A fishing reel's drag is set by a 2.5 mm thick hand star, and this hub joins the star to the M8 × 0.75 thread of the drive shaft, which has flats 6 mm apart. The hub pushes with up to 500 N on a spacer that turns with the shaft. From the spacer's face at a light setting, the mouth of a fixed boss with a 12 mm bore is 0.5 mm outward and a washer under the crank 6.9 mm outward; the springs go slack 0.2 mm outward of that setting and flat 0.7 mm inward. The hub must not touch the boss, turning the star takes about 0.7 N m, rain reaches it, and 30,000 are needed a year.

The hub is 6.5 mm long, so it can back off 0.4 mm before the crank's washer stops it. The springs are slack after 0.2 mm, so the drag can be let off fully.

At full drag its end goes 1.2 mm into the boss. A body 11.5 mm across leaves 0.25 mm all round there, so crank friction in the boss can't turn the star. The body is 4 mm long, which keeps the star 2.8 mm off the boss's mouth even at full drag.

The star is pressed on a knurled spigot, 10.58 mm over the knurl for a 10.5 mm hole, up to the shoulder. The thread runs the whole length, because the shaft's flats leave only about half of each turn to bear.

I turn, knurl and tap it from stainless 303 bar, which cuts freely, and face the end that rubs on the spacer.

The part in OpenSCAD (millimetres):

```openscad
// Sleeve. The star's threaded hub, clear of the drive boss.

$fn = 96;

knurl = 0.08;
shaft_thread = [8, 0.75];
sleeve_d = 11.5;
sleeve_spigot_d = 10.5;
sleeve_l = 6.5;
star_t = 2.5;

eps = 0.01;

difference() {
    union() {
        cylinder(d = sleeve_d, h = sleeve_l - star_t);
        cylinder(d = sleeve_spigot_d + knurl, h = sleeve_l);
    }
    translate([0, 0, -eps])
        cylinder(d = shaft_thread[0], h = sleeve_l + 2 * eps);
}
```
